We need 120 crossbeams a year for a fixed-gantry mill. Datum: middle of the underside's rear edge, x right, y back, z up.

Two column tops, 160 wide and 140 deep, support it at x ±438, backs at y 0. They have M12 threads 22 deep at x ±390 and ±478, y -17 and -69, and at x ±483, y -125. One M12 screw per column comes up 19 mm into the beam at x ±378, y -96. 10 mm dowels stand 18 high at x ±434, y -60.

The saddle's two rails, 20 wide and 900 long, lie on the plane y -110 with centres at z 67 and 172. A ball screw runs between them.

The head weighs 600 N. The cutter, at y -310, z -185, takes 2,000 N any way, and may move 0.05 mm in all, columns and bed included. Length limit: 1,200 mm.

A cut along y acts 305 mm below the beam's middle and twists it with 610 N m, so the section is a closed box, 240 mm high and 145 mm deep. With a 25 mm face, 14 mm back, 24 mm roof and 22 mm floor, its twist constant is near 8 x 10⁷ mm⁴. That costs about 0.01 mm at the cutter.

Sand-cast grey iron gives this box in one piece round one core, held through holes in the back and ends. It is cast face down to keep the rail face clean. Six bulkheads back the rails.

Over the columns the floor is 39 mm, spot-faced to 36 mm under the M12 heads. Holes of 20 mm in the roof let a driver straight down to them. The lower lip takes one more screw per column.

Each rail butts on a ledge 3.5 mm high, ground with the face. One dowel hole is round, the other a slot along the beam.

CAD program (build123d, mm):

```python
"""Beam."""

import functools
import itertools
import math
from build123d import *

DRAFT, POCKET_DRAFT = 1, 1.5  # degrees
STOCK = 5  # on the faces that are milled
EDGE_R, ROOT_R = 3, 5
CELL_R = 12  # corners of the hidden hollows
RIB = 12
DRILL_POINT = 118
LEAD_IN = 0.5  # at the mouths of tapped and reamed holes
GROOVE_W, GROOVE_DEPTH = 2.5, 0.5  # at the foot of each rail's shoulder, for the wheel's and the rail's corner
EAR_FRONT = -20
EAR_L = 275
EAR_BACK = EAR_FRONT + EAR_L
COLUMN_GAP = 716
COLUMN_W = 160
COLUMN_SETBACK = 5  # from the front and rear edges of the bed's two ears, on which the columns stand
COLUMN_X = (COLUMN_GAP + COLUMN_W) / 2
COLUMN_BACK = EAR_BACK - COLUMN_SETBACK
BEAM_L, BEAM_H = 1080, 240
BEAM_BOX = 110  # from the face to the columns' back
BACK_DEPTH, BACK_REBATE = 35, 15  # the box runs on behind the columns; its two rebates take the vises' jaws
LIP, LIP_T, CHANNEL_H = 40, 17, 205
LEDGE_W, LEDGE_H = 40, 3.5  # beside each lip: an HGR20 rail, 20 wide, lies on the field and butts on the ledge's edge as its shoulder
PANEL_L, PANEL_H, PANEL_R, PANEL_DEPTH, PANEL_SLOPE = 840, 82, 20, 6, 45
STEP_L, STEP_DEPTH = 125, 5
BEAM_FACE_WALL, BEAM_FLOOR, BEAM_WALL = 25, 22, 14
BULKHEADS = 6  # they back the rails; the outer two stand over the columns' inner edges
BEAM_PAD, BEAM_ROOF = 39, 24  # the floor over each column, and the roof; under the step the roof keeps 1.5 d for screws to M12
END_HOLE_D, CORE_HOLE_D = 56, 40  # in the ends; in the bulkheads and the back
BEAD_L, BEAD_SPAN, BEAD_W, BEAD_H = 1020, 140, 16, 14  # two beads along the back, by which vises hold the casting
BEAM_DEPTH = BEAM_BOX + LIP
BEAM_MID = LIP_T + CHANNEL_H / 2
FIELD_H = CHANNEL_H - 2 * LEDGE_W
HOLLOW_DEPTH = BEAM_BOX - BEAM_FACE_WALL - BEAM_WALL
BEAM_PARTING = -BEAM_WALL - HOLLOW_DEPTH / 2
BULKHEAD_XS = [(k / (BULKHEADS - 1) - 0.5) * (COLUMN_GAP + RIB) for k in range(BULKHEADS)]
CELL_END = BEAM_L / 2 - BEAM_WALL + RIB / 2
CELLS = [((a + b) / 2, b - a - RIB) for a, b in itertools.pairwise((-CELL_END, *BULKHEAD_XS, CELL_END))]  # middle and length
SCREW_D = 12
SCREW_PITCH = 1.75
SCREW_CLEAR = 14
TOP_THREAD = 22
SCREW_SEAT_D, SCREW_GRIP, SCREW_ACCESS_D = 20, 36, 20  # spot faces in the beam's floor and under the column's top, and holes in the beam's roof and upper lip
LIP_SCREWS = [(45, -125)]  # beyond the ends of X rails 900 long, and 16 below their blocks
CORNER_SCREWS = [(-60, -96)]  # up through the column's top into the beam's face wall: it shuts the joint's inner front corner
BOLT_XS, TOP_SCREW_YS = (-48, 40), (-17, -69)
PIN_SLIP_D = 10.03
PIN_ROOM = 21
PIN_SLOT_L = 11
PIN_PILOT_D, PIN_PILOT_PAST = 9.8, 0.5  # the hole before the reamer
TOP_PIN_Y = -60  # off the screws' middle, so that none fits a beam that is back to front
BEAM_EYE_Y = -51
EYE_SEAT_D = 34  # the beam's right eye stands in a spot face, level with the left one on the step
PIN_X = sum(BOLT_XS) / 2
TOP_SCREWS = [(x, y) for y in TOP_SCREW_YS for x in BOLT_XS]
TOP_PINS = [(PIN_X, TOP_PIN_Y)]
BEAM_EYES = [(PIN_X, BEAM_EYE_Y)]
DOWN = (Align.CENTER, Align.CENTER, Align.MAX)


def on_ears(points):
    """Points of the right column, on the bed under both columns."""
    return [(side * (COLUMN_X + x), COLUMN_BACK + y) for side in (-1, 1) for x, y in points]


def on_beam(points):
    """Points of the right column, on the beam over both columns."""
    return [(x, y - COLUMN_BACK) for x, y in on_ears(points)]


def from_above(points, z):
    return [Location((x, y, z)) for x, y in points]


def from_below(points, z):
    return [Location((x, y, z), (180, 0, 0)) for x, y in points]


def point_length(d):
    return d / 2 / math.tan(math.radians(DRILL_POINT / 2))


def tap_drill(d, pitch):
    return math.floor(10 * (d - pitch)) / 10


def drill_depth(thread, pitch):
    """The full diameter of a tapping drill goes two pitches past a blind thread."""
    return thread + 2 * pitch


def bore(*steps, mouth=0.0, pointed=True):
    """A hole from z = 0 downward through (diameter, depth) steps, with a chamfered mouth and a drill's point."""
    outline, top = [(0, 0)], 0
    for d, depth in steps:
        outline += [(d / 2 + mouth, 0), (d / 2, -mouth)] if mouth and not top else [(d / 2, -top)]
        outline.append((d / 2, -depth))
        top = depth
    outline.append((0, -top - pointed * point_length(steps[-1][0])))
    with BuildPart() as hole:
        with BuildSketch(Plane.XZ):
            Polygon(*outline, align=None)
        revolve()
    return hole.part


def tapped(d, pitch, thread, mouth=LEAD_IN):
    return bore((d, thread), (tap_drill(d, pitch), drill_depth(thread, pitch)), mouth=mouth)


def through(d, plate, mouth=0.0):
    """A hole through a cast plate and its draft."""
    return bore((d, plate + STOCK), mouth=mouth, pointed=False)


def back_faced(d, seat_d, grip):
    """A screw's hole through a cast plate, spot-faced on the far side."""
    return bore((d, grip), (seat_d, grip + STOCK), pointed=False)


def reamed(d, depth):
    return bore((d, depth), (PIN_PILOT_D, depth + PIN_PILOT_PAST), mouth=LEAD_IN)


def pin_slot(depth, rotation):
    """A slot of the sliding hole's width from z = 0 downward, with its lead-in."""
    with BuildPart() as slot:
        with BuildSketch():
            SlotOverall(PIN_SLOT_L, PIN_SLIP_D, rotation=rotation)
        extrude(amount=-depth)
        with BuildSketch(Plane.XY.reverse()):
            SlotOverall(PIN_SLOT_L + 2 * LEAD_IN, PIN_SLIP_D + 2 * LEAD_IN, rotation=rotation)
        extrude(amount=LEAD_IN, taper=45)
    return slot.part


def pocket(mouth, depth, draft):
    """The sand that forms a cast pocket: drafted from its mouth, rounded at its floor."""
    with BuildPart() as sand:
        extrude(mouth, depth, taper=draft)
        floor = sand.faces().sort_by(Axis(mouth.center(), mouth.normal_at()))[-1]
        fillet(floor.edges(), ROOT_R)
    return sand.part


def beam_plane(y):
    """A plane across the beam's depth that looks forward; its axes are the beam's x and z."""
    return Plane.XZ.offset(-y)


@functools.cache
def beam_body():
    """The beam's outside as cast, face down and parted through its hollow."""
    front, seat = -BEAM_DEPTH - STOCK, -BEAM_BOX - LEDGE_H - STOCK
    low, high = LIP_T + STOCK, LIP_T + CHANNEL_H - STOCK
    lean = (seat - front) * math.tan(math.radians(POCKET_DRAFT))
    with BuildPart() as body:
        with BuildSketch(beam_plane(BEAM_PARTING)):
            with Locations((0, -STOCK)):
                RectangleRounded(BEAM_L, BEAM_H + STOCK, EDGE_R, align=(Align.CENTER, Align.MIN))
        extrude(amount=BEAM_PARTING - front, both=True, taper=DRAFT)
        split(bisect_by=beam_plane(BACK_DEPTH))
        # The back's two rebates
        with BuildSketch(Plane.YZ) as rebates:
            for edge, way in ((0, 1), (BEAM_H, -1)):
                root, outside = edge + way * BACK_REBATE, edge - way * STOCK
                Polygon((0, outside), (0, root), (BACK_DEPTH, root + way * BACK_DEPTH * math.tan(math.radians(DRAFT))), (BACK_DEPTH, outside), align=None)
            fillet(rebates.vertices().group_by(Axis.X)[0].sort_by(Axis.Y)[1:3], EDGE_R)
        extrude(amount=BEAM_L / 2, both=True, mode=Mode.SUBTRACT)
        fillet(body.faces().sort_by(Axis.Y)[-1].edges(), EDGE_R)
        # The channel between the lips
        with BuildSketch(Plane.YZ) as channel:
            Polygon((front, low), (seat, low + lean), (seat, high - lean), (front, high), align=None)
            fillet(channel.vertices().group_by(Axis.X)[-1], ROOT_R)
        extrude(amount=BEAM_L / 2, both=True, mode=Mode.SUBTRACT)
        # The sunk panel, which stays as cast
        with BuildSketch(beam_plane(seat).reverse()):
            spread = (-BEAM_BOX - seat) * math.tan(math.radians(PANEL_SLOPE))
            with Locations((0, -BEAM_MID)):
                RectangleRounded(PANEL_L + 2 * spread, PANEL_H + 2 * spread, PANEL_R + spread)
        extrude(amount=PANEL_DEPTH - BEAM_BOX - seat, taper=PANEL_SLOPE, mode=Mode.SUBTRACT)
        fillet(body.faces(Select.LAST).sort_by(Axis.Y)[-1].edges(), ROOT_R)
        # Beads
        with BuildSketch(beam_plane(BACK_DEPTH).reverse()):
            with Locations((0, -BEAM_MID)), GridLocations(0, BEAD_SPAN - BEAD_W, 1, 2):
                SlotOverall(BEAD_L, BEAD_W)
        extrude(amount=BEAD_H, taper=DRAFT)
        back = body.faces().filter_by(Axis.Y).sort_by(SortBy.AREA)[-1]
        fillet([edge for root in back.inner_wires() for edge in root.edges()], EDGE_R)
    return body.part


def beam_windows():
    """The seven core holes, on the inside of the beam's back."""
    with BuildSketch(beam_plane(BACK_DEPTH - BEAM_WALL).reverse()) as windows:
        with Locations([(x, -BEAM_MID) for x, _ in CELLS]):
            Circle(CORE_HOLE_D / 2)
    return windows.sketch


@functools.cache
def beam_hollow():
    """The room inside the beam: seven cells, joined through six bulkheads, open at the back and at both ends."""
    floors = [BEAM_PAD, *[BEAM_FLOOR] * (BULKHEADS - 1), BEAM_PAD]
    with BuildSketch(beam_plane(BEAM_PARTING)) as cells:
        for (x, length), floor in zip(CELLS, floors):
            with Locations((x, floor)):
                RectangleRounded(length, BEAM_H - BEAM_ROOF - floor, CELL_R, align=(Align.CENTER, Align.MIN))
    with BuildSketch(beam_plane(BEAM_PARTING).reverse()) as backs:
        for (x, length), floor in zip(CELLS, floors):
            low, high = max(floor, BACK_REBATE + BEAM_WALL), BEAM_H - BACK_REBATE - BEAM_WALL
            with Locations((x, -low)):
                RectangleRounded(length, high - low, CELL_R, align=(Align.CENTER, Align.MAX))
    halves = [pocket(cell, HOLLOW_DEPTH / 2, DRAFT) for cell in cells.sketch.faces()]
    rears = [pocket(back, HOLLOW_DEPTH / 2 + BACK_DEPTH, DRAFT) for back in backs.sketch.faces()]
    windows = beam_windows()
    with BuildPart() as hollow:
        add(halves)
        mirror(about=beam_plane(BEAM_PARTING))
        add(rears)
        with Locations(Location((0, BEAM_PARTING, BEAM_MID), (0, 90, 0))):
            Cylinder(CORE_HOLE_D / 2, BEAM_L)
        with Locations([Location((side * BEAM_L / 2, BEAM_PARTING, BEAM_MID), (0, side * 90, 0)) for side in (-1, 1)]):
            Cylinder(END_HOLE_D / 2, 2 * BEAM_WALL, align=DOWN)
        extrude(windows, BEAM_WALL, taper=POCKET_DRAFT)
    return hollow.part


body, hollow = beam_body(), beam_hollow()
screw_hole, lip_hole = back_faced(SCREW_CLEAR, SCREW_SEAT_D, SCREW_GRIP), through(SCREW_CLEAR, LIP_T)
access_hole = through(SCREW_ACCESS_D, BEAM_ROOF + STOCK)
eye_hole, corner_hole = through(SCREW_D, BEAM_ROOF, LEAD_IN), tapped(SCREW_D, SCREW_PITCH, TOP_THREAD)
pin_hole = reamed(PIN_SLIP_D, PIN_ROOM)
slot = pin_slot(PIN_ROOM + PIN_PILOT_PAST, rotation=0)
with BuildPart() as beam:
    add(body)
    add(hollow, mode=Mode.SUBTRACT)
    # Underside and the lips' fronts milled flat
    with Locations((0, -BEAM_DEPTH, 0)):
        Box(BEAM_L, BEAM_DEPTH + BACK_DEPTH + BEAD_H, BEAM_H, align=(Align.CENTER, Align.MIN, Align.MIN), mode=Mode.INTERSECT)
    # The face between the lips: two ledges, and between them the field that takes the rails and the X screw's bearing blocks
    with BuildSketch(beam_plane(-BEAM_BOX - LEDGE_H)):
        with Locations((0, BEAM_MID)):
            Rectangle(BEAM_L, CHANNEL_H)
    extrude(amount=LIP, mode=Mode.SUBTRACT)
    with BuildSketch(beam_plane(-BEAM_BOX)):
        with Locations((0, BEAM_MID)):
            Rectangle(BEAM_L, FIELD_H)
    extrude(amount=LEDGE_H, mode=Mode.SUBTRACT)
    # The groove at each ledge
    with BuildSketch(beam_plane(-BEAM_BOX)):
        with Locations((0, BEAM_MID)), GridLocations(0, FIELD_H - GROOVE_W, 1, 2):
            Rectangle(BEAM_L, GROOVE_W)
    extrude(amount=-GROOVE_DEPTH, mode=Mode.SUBTRACT)
    # The step in the top at the left end
    with Locations((-BEAM_L / 2, 0, BEAM_H)):
        Box(STEP_L, BEAM_DEPTH, STEP_DEPTH, align=(Align.MIN, Align.MAX, Align.MAX), mode=Mode.SUBTRACT)
    with Locations(from_below(on_beam(LIP_SCREWS), 0)):
        add(lip_hole, mode=Mode.SUBTRACT)
    # The columns' screws and pins
    with Locations(from_below(on_beam(TOP_SCREWS), 0)):
        add(screw_hole, mode=Mode.SUBTRACT)
    with Locations(from_below(on_beam(CORNER_SCREWS), 0)):
        add(corner_hole, mode=Mode.SUBTRACT)
    with Locations(from_above(on_beam(TOP_SCREWS + LIP_SCREWS), BEAM_H)):
        add(access_hole, mode=Mode.SUBTRACT)
    with Locations(from_below(on_beam(TOP_PINS)[:1], 0)):
        add(pin_hole, mode=Mode.SUBTRACT)
    with Locations(from_below(on_beam(TOP_PINS)[1:], 0)):
        add(slot, mode=Mode.SUBTRACT)
    # Threads for the lifting eyes
    with Locations(from_above(on_beam(BEAM_EYES)[1:], BEAM_H)):
        Cylinder(EYE_SEAT_D / 2, STEP_DEPTH, align=DOWN, mode=Mode.SUBTRACT)
    with Locations(from_above(on_beam(BEAM_EYES), BEAM_H - STEP_DEPTH)):
        add(eye_hole, mode=Mode.SUBTRACT)

result = beam.part
```
